The battery socket stands on the drone's rear deck, where rain and wash water collect, and the electronics are right below. Keep the water from going through the deck there.

The socket's underside is 96 by 28 mm with 4 mm corners, and its feet hold it 1.2 mm off the deck. From its centre, along the length: four 10 mm posts at 12 and 30 mm either side, and two 6 mm feet at 42 mm either side. One 5.5 mm post stands on the cross axis, 7 mm toward the tail. The deck is 3 mm aluminium, and its holes are 13 mm round the big posts and 7 mm round the small one. Screws at the feet pull the socket down. 1,000 a year.

The gap is fixed at 1.2 mm by the feet, so the only way to set the squeeze is the sheet's thickness. The part is 2 mm closed-cell EPDM sponge, which the gap presses by 40 %.

Solid EPDM, 1.5 mm thick and pressed by 20 %, would not seal in the middle. Such a squeeze takes at least 0.5 N/mm² over about 2000 mm², or 1 kN, and only the two screws, 84 mm apart, hold against it. Taken as a strip 80 mm wide, the deck would bow about 0.6 mm between them under that load, twice the 0.3 mm squeeze. The rubber round the middle posts would then be hardly pressed, and water could get through to the electronics. The sponge pushes back with only about 0.1 N/mm², or 200 N; the deck bows about 0.12 mm, and the middle is still pressed by 34 %.

One flat piece covers the whole 96 by 28 mm underside, instead of seven separate rings that could be lost or misplaced. It is die-cut, since it has only one outline and plain holes.

The holes match the posts and feet: 10, 5.5 and 6 mm. The rubber therefore reaches over the edges of the deck's larger holes and closes the gap round each post. The narrowest strip is 3 mm, outside each foot; the webs between the big posts are 8 mm or more.

The part in build123d (millimetres):

```python
"""Socket gasket, die-cut from closed-cell EPDM sponge."""

from math import atan2, cos, tan
from build123d import *

SOCKET_SIZE = (96, 28, 30)
SOCKET_POSTS = (-30, -12, 12, 30)
SOCKET_SCREWS = 42
POST_D, DATA_POST, SOCKET_FEET, SOCKET_SEAL = 10, (-7, 5.5), 6, (2, 1.2)  # its gasket free and squeezed
Z = Vector(0, 0, 1)
CUT = Mode.SUBTRACT


def outline(points, plane=Plane.XY, grow=0):
    """A face through (u, v) or (u, v, corner radius), offset outward by grow."""
    area = sum(a[0] * b[1] - a[1] * b[0] for a, b in zip(points, [*points[1:], points[0]]))
    points = list(points) if area > 0 else list(points)[::-1]
    corners = []
    for before, here, after in zip([points[-1], *points], points, [*points[1:], points[0]]):
        a, b = (Vector(q[0] - p[0], q[1] - p[1]).normalized() for p, q in ((before, here), (here, after)))
        spot = Vector(here[0], here[1]) + (a + b).cross(Z) * (grow / (1 + a.dot(b)))
        turn = atan2(a.cross(b).Z, a.dot(b))
        if len(here) == 2 or not here[2]:
            corners.append([spot])
            continue
        radius = max(here[2] + (grow if turn > 0 else -grow), 0.6)
        lead = radius * tan(abs(turn) / 2)
        corners.append([spot - a * lead, spot + (b - a).normalized() * (radius / cos(turn / 2) - radius), spot + b * lead])
    edges = []
    for corner, following in zip(corners, [*corners[1:], corners[0]]):
        if len(corner) == 3:
            edges.append(Edge.make_three_point_arc(*corner))
        if (following[0] - corner[-1]).length > 1e-6:
            edges.append(Edge.make_line(corner[-1], following[0]))
    return Face(Wire(edges)).transform_shape(plane.reverse_transform)


def oblong(u0, u1, v0, v1, radius=0):
    return [(u0, v0, radius), (u1, v0, radius), (u1, v1, radius), (u0, v1, radius)]


def rod(a, b, d, d_end=None):
    """A round bar from a to b, tapered if it has two diameters."""
    a, b = Vector(a), Vector(b)
    if d_end is None:
        return Solid.make_cylinder(d / 2, (b - a).length, Plane(a, z_dir=b - a))
    return Solid.make_cone(d / 2, d_end / 2, (b - a).length, Plane(a, z_dir=b - a))


def post(at, z0, z1, d, d_end=None):
    return rod((*at, z0), (*at, z1), d, d_end)


SOCKET_PLAN = oblong(-SOCKET_SIZE[0] / 2, SOCKET_SIZE[0] / 2, -SOCKET_SIZE[1] / 2, SOCKET_SIZE[1] / 2, 4)
SOCKET_STALKS = [*[(x, 0, POST_D) for x in SOCKET_POSTS], (0, *DATA_POST), *[(s * SOCKET_SCREWS, 0, SOCKET_FEET) for s in (-1, 1)]]

with BuildPart() as seal:
    extrude(outline(SOCKET_PLAN), SOCKET_SEAL[0], dir=Z)
    add([post((x, y), 0, SOCKET_SEAL[0], d) for x, y, d in SOCKET_STALKS], mode=CUT)

result = seal.part
```
